A planet carrier holds three gear pins at one end only. This part supports their other ends and keeps the planets and their washers in place. It turns with the carrier, at up to 375 rpm.

From the carrier's three post faces, the pins' ends stand out 4.3 mm. They are 7.97 mm thick, at radius 30 mm, 120 degrees apart. The posts lie midway between them, from radius 26 to 40 mm. A motor shaft of 25 mm reaches through the middle, and the motor's standing face is 6.8 mm from the posts. Each pin end pushes sideways with about 0.85 kN at peak torque. It works in fluid grease, and 400 are needed yearly.

All the features lie in one plane, so the cheek's outside and middle bore are laser-cut from 4.76 mm S355 plate. The pin holes and screw holes are left solid by the laser, which places holes only to about 0.1 mm, and a reamer would follow them. They are drilled, reamed and countersunk on a mill, in one clamping. A drill can wander by a few hundredths too, so an end mill opens the pin holes to 7.8 mm, true to place, before the reamer. That thickness covers the pins' full 4.3 mm and leaves 2 mm to the motor's face.

The outside is 80 mm, flush with the posts. A 30 mm bore clears the shaft by 2.5 mm all round.

Three holes are reamed to 8 mm, 0.03 mm wider than the pins, so the cheek slides over them by hand. That play is shared between the cheek's holes and the carrier's: each set needs a position tolerance of 0.015 mm. At peak each end presses on its hole with 850 / (8 × 4.3) = 25 MPa, which is light for this steel.

Three M5 screws at radius 33 mm clamp it to the posts. They pass the pins' load back into the carrier: 3 × 0.85 × 30 / 33 is 2.3 kN, or 0.8 kN a screw. Their heads are countersunk 0.2 mm under the face, since raised heads would strike the motor.

The model, in build123d:

```python
"""Carrier cheek."""

from math import cos, radians, sin
from build123d import *

CLEAR = {3: 3.4, 4: 4.5, 5: 5.5, 6: 6.6, 8: 9, 10: 11, 12: 13.5}
SUNK_HEAD = 2.24  # ISO 10642 head, in diameters
SINK = 0.2  # countersunk heads lie this far under the face
MODULE_1 = 1.25
SUN_1 = 12
PLANET_1 = 36
ORBIT_1 = MODULE_1 * (SUN_1 + PLANET_1) / 2
SIX = [k * 60 for k in range(6)]
CARRIER_R = 40
CHEEK_T = 4.76
CHEEK_BORE_R = 15
CHEEK_M = 5
CHEEK_SCREW_R = 33
PIN_1_SEAT_D = 8
CARRIER_PIN_ANGLES, CARRIER_POST_ANGLES = SIX[::2], SIX[1::2]


def polar(radius, angle):
    return radius * cos(radians(angle)), radius * sin(radians(angle))


def around(radius, angles, z=0, down=True):
    """Places on a circle, facing up; or facing down, for what enters from below."""
    return [Location((*polar(radius, a), z), (0 if down else 180, 0, 0)) for a in angles]


def section(*corners):
    """Half section of a round piece. A corner is (r, z), (r, z, chamfer) or (r, z, 0, radius)."""
    with BuildSketch(Plane.XZ) as sketch:
        with BuildLine():
            Polyline(*[c[:2] for c in corners], close=True)
        make_face()
        for c in (c for c in corners if len(c) > 2):
            vertex = sketch.vertices().sort_by_distance((*c[:2], 0))[0]
            chamfer(vertex, c[2]) if c[2] else fillet(vertex, c[3])
    return sketch.sketch


def band(r0, r1, z0, z1):
    return section((r0, z0), (r1, z0), (r1, z1), (r0, z1))


def turned(profile):
    with BuildPart() as part:
        revolve(profile, Axis.Z)
    return part.part


def cut(tool, places):
    with Locations(*places):
        add(tool, mode=Mode.SUBTRACT)


def bored(d, depth):
    return turned(band(0, d / 2, -depth, 0))


def countersunk(m, depth):
    wide, r = SUNK_HEAD * m / 2 + SINK, CLEAR[m] / 2
    return turned(section((0, 0), (wide, 0), (r, r - wide), (r, -depth), (0, -depth)))


def cheek_outline():
    with BuildSketch() as sketch:
        Circle(CARRIER_R)
        Circle(CHEEK_BORE_R, mode=Mode.SUBTRACT)
    return sketch.sketch


with BuildPart() as part:
    extrude(cheek_outline(), CHEEK_T)
    cut(bored(PIN_1_SEAT_D, CHEEK_T), around(ORBIT_1, CARRIER_PIN_ANGLES, CHEEK_T))
    cut(countersunk(CHEEK_M, CHEEK_T), around(CHEEK_SCREW_R, CARRIER_POST_ANGLES, CHEEK_T))

result = part.part
```
